- Output shaft of a quarter-turn actuator, driven by a rack; 500 a year. Positions count from the middle of the teeth, forward positive.
- Rack: module 1.25, 20 degrees, 20 mm wide, 20 mm pitch radius, set for a profile shift of -0.3; the shaft turns 50 degrees either way.
- Needle bearings running straight on the shaft: 20 mm bore from 11.3 to 29.3, needles centred at 19.3, with lip seal; 15 mm bore from -11.4 to -27.4.
- Thrust rings 1 mm thick on both sides of the teeth.
- Fitted from the rear, through an opening of 14.2 mm radius above the axis and 22 below.
- Housing's front at 33.5. Customer's hub: 19 g6, 45 long, key 6 x 6 x 35, M6 in the end.
- Loads: 39 N m; 2,500 N sideways at 67.5; 120 N axially.

The opening decides the shape: a full gear with a 20.9 mm tip radius will not pass its narrow upper half. A swing of 100 degrees uses 8.9 teeth of a 32-tooth circle, plus the overlap in mesh, so 11 teeth stay and the rest is cut down to a 27 mm hub.

Diameters fall toward the front, from the teeth to a 20 mm journal and the 19 mm shaft, so it slides through the front bearing. A lead-in on the journal opens the seal's lip. The side load bends the shaft with 154 MPa at the front bearing. At the step to the shaft, a round relief of 2.5 mm radius, 17.5 mm across at its bottom, avoids a sharp corner.

Needles run on the steel itself, which must be hard on the surface and tough inside: 16MnCr5, turned, milled and hobbed soft, then case-hardened on teeth and journals. Journals and shaft are ground last. Undercuts beside the teeth let the grinding wheel run out.

The model, in CadQuery:

```python
"""Pinion shaft. Its axis is Z, toward the tip; the keyway faces +X, the middle tooth -Y."""

from math import acos, cos, pi, radians, sin, tan
import cadquery as cq

M6 = (6, 1, 5)
DRILL_POINT = 140
EDGE = 0.3  # broken edges and the mouths of holes
LEAD_IN = 0.5
BLOCK_WIDTH = 67
BLOCK_SIDE = BLOCK_WIDTH / 2
FRONT_BEARING, REAR_BEARING = (20, 26, 18, 26), (15, 21, 16, 20)  # HK2018-RS with its lip seal outward, and HK1516
THRUST_OD = 28
MODULE, TEETH, SHIFT, PRESSURE_ANGLE, BACKLASH, FACE_WIDTH = 1.25, 32, -0.3, 20, 0.05, 20
PITCH_R = MODULE * TEETH / 2
TIP_R, ROOT_R, ROOT_WIDTH = PITCH_R + MODULE * (1 + SHIFT), PITCH_R - MODULE * (1.25 - SHIFT), 1.1
SECTOR_TEETH = 11  # all that mesh over the swing of 100 degrees; the others are cut down to the hub
SECTOR_AT = -90  # from the keyway; at mid-stroke, as drawn, the sector points straight down
HUB_R, SECTOR_FLANK, SECTOR_RADIUS = 13.5, 105, 6  # each flank leaves the hub at this angle from the sector's middle
SHAFT_D, SHAFT_TIP, SHAFT_CHAMFER = 18.99, BLOCK_SIDE + 54, 0.8  # 19 g6
COVE_AT, COVE_RADIUS, COVE_D = 36.5, 2.5, 17.5
FRONT_JOURNAL, REAR_JOURNAL = FRONT_BEARING[0] - 0.01, REAR_BEARING[0] - 0.01  # h6, case-hardened and ground
COLLAR_END, COLLAR_LEAD, REAR_END = 33.5, 1, 27  # the front journal ends in a lead-in for the seal
UNDERCUT, UNDERCUT_WIDTH = 0.2, 2
END_THREAD, END_DRILL, END_SINK = 16, 20, 7.5  # M6
KEY_WIDTH, KEY_LENGTH, KEYWAY_DEPTH, KEY_FROM_TIP = 6, 35, 3.5, 2.5  # DIN 6885 A
KEYWAY_WIDTH = KEY_WIDTH - 0.02  # P9
KEY_AT, KEY_FLOOR = SHAFT_TIP - KEY_FROM_TIP - KEY_LENGTH / 2, SHAFT_D / 2 - KEYWAY_DEPTH


def half_section(points):
    """The half section of a round piece from (radius, height) corners, to be revolved about Z."""
    return cq.Workplane("XZ").polyline(points).close()


def groove(d, outer_d, start, width):
    """The section of a ring groove between two diameters."""
    return half_section([(d / 2, start), (outer_d / 2, start), (outer_d / 2, start + width), (d / 2, start + width)])


def drilling(*steps, mouth=EDGE):
    """What a hole takes away below z = 0: (diameter, depth) steps, a chamfered mouth and the last drill's point."""
    points, top = [(0, 0), (steps[0][0] / 2 + mouth, 0)], mouth
    for d, depth in steps:
        points += [(d / 2, -top)] * bool(top) + [(d / 2, -depth)]
        top = depth
    points.append((0, -top - steps[-1][0] / 2 / tan(radians(DRILL_POINT / 2))))
    return half_section(points).revolve(360, (0, 0), (0, 1))


def tapping(thread, depth, drilled, mouth=EDGE):
    return drilling((thread[0], depth), (thread[2], drilled), mouth=mouth)


def polar(radius, angle, centre=(0, 0)):
    return centre[0] + radius * cos(radians(angle)), centre[1] + radius * sin(radians(angle))


def sector_path(offset):
    """Counter-clockwise round the back of the pinion's hub, from the gap behind one end tooth to that behind the other."""
    hub, radius = HUB_R + offset, SECTOR_RADIUS - offset
    foot = (ROOT_R**2 - HUB_R**2) ** 0.5
    flanks = []
    for way in (1, -1):
        normal = SECTOR_AT + way * SECTOR_FLANK
        root = polar(foot, normal - way * 90, polar(hub, normal))
        flanks.append((polar(radius, normal - way * 120, polar(radius, normal, root)), root, polar(hub, normal)))
    (start, first_root, first_hub), (end, last_root, last_hub) = flanks
    return [start, (*first_root, -radius), first_hub, (*last_hub, hub), last_root, (*end, -radius)]


def outline(path):
    """The closed wire through a path of corners; a third number is the radius of the arc that ends there, negative if it turns clockwise."""
    wire = cq.Workplane("XY").moveTo(*path[0])
    for x, y, *radius in path[1:]:
        wire = wire.radiusArc((x, y), -radius[0]) if radius else wire.lineTo(x, y)
    return wire.close()


def flank(radius):
    """The point of the involute at this radius, on the upper side of a gap that lies on the X axis."""
    involute = lambda angle: tan(angle) - angle
    pressure = radians(PRESSURE_ANGLE)
    gap = MODULE * (pi / 2 - 2 * SHIFT * tan(pressure)) + BACKLASH
    angle = gap / 2 / PITCH_R - involute(pressure) + involute(acos(min(1, PITCH_R * cos(pressure) / radius)))
    return radius * cos(angle), radius * sin(angle)


side, front, rear, shaft = FACE_WIDTH / 2, FRONT_JOURNAL / 2, REAR_JOURNAL / 2, SHAFT_D / 2
base = PITCH_R * cos(radians(PRESSURE_ANGLE))
blank = [(TIP_R - LEAD_IN, -side), (TIP_R, LEAD_IN - side), (TIP_R, side - LEAD_IN), (TIP_R - LEAD_IN, side)]
collar = [(front, side), (front, COLLAR_END), (front - EDGE, COLLAR_END + COLLAR_LEAD), (front - EDGE, COVE_AT)]
back = sector_path(0)
involute = [flank(base + (TIP_R + EDGE - base) * k / 6) for k in range(7)]
gap = (
    cq.Workplane("XY")
    .moveTo(ROOT_R, 0)
    .lineTo(ROOT_R, ROOT_WIDTH / 2)
    .lineTo(*involute[0])
    .spline(involute[1:], includeCurrent=True)
    .lineTo(involute[-1][0], 0)
    .mirrorX()
    .extrude(FACE_WIDTH, both=True)
)

pinion = half_section(
    [(0, -REAR_END), (rear - LEAD_IN, -REAR_END), (rear, LEAD_IN - REAR_END), (rear, -side), *blank, *collar, (shaft, COVE_AT),
     (shaft, SHAFT_TIP - SHAFT_CHAMFER), (shaft - SHAFT_CHAMFER, SHAFT_TIP), (0, SHAFT_TIP)]
).revolve(360, (0, 0), (0, 1))
# run-outs for the grinding wheel
for d, start in ((FRONT_JOURNAL, side), (REAR_JOURNAL, -side - UNDERCUT_WIDTH)):
    pinion = pinion.cut(groove(d - 2 * UNDERCUT, THRUST_OD, start, UNDERCUT_WIDTH).revolve(360, (0, 0), (0, 1)))
pinion = pinion.cut(
    cq.Workplane("XZ").moveTo(COVE_D / 2 + COVE_RADIUS, COVE_AT).circle(COVE_RADIUS).revolve(360, (0, 0), (0, 1))
)
# the hub's back, and the teeth of the sector
pinion = pinion.cut(
    outline([*back, *[polar(2 * TIP_R, SECTOR_AT + angle) for angle in (-90, -150, 150, 90)]]).extrude(side, both=True)
)
pinion = pinion.cut(
    cq.Workplane("XY")
    .polarArray(0, SECTOR_AT - SECTOR_TEETH * 180 / TEETH, SECTOR_TEETH * 360 / TEETH, SECTOR_TEETH + 1)
    .eachpoint(lambda location: gap.val().moved(location))
)
# keyway and tapped end
pinion = pinion.cut(
    cq.Workplane("YZ", origin=(KEY_FLOOR, 0, KEY_AT)).slot2D(KEY_LENGTH, KEYWAY_WIDTH, 90).extrude(KEY_WIDTH)
)
pinion = pinion.cut(tapping(M6, END_THREAD, END_DRILL, mouth=(END_SINK - M6[0]) / 2).translate((0, 0, SHAFT_TIP)))

result = pinion
```
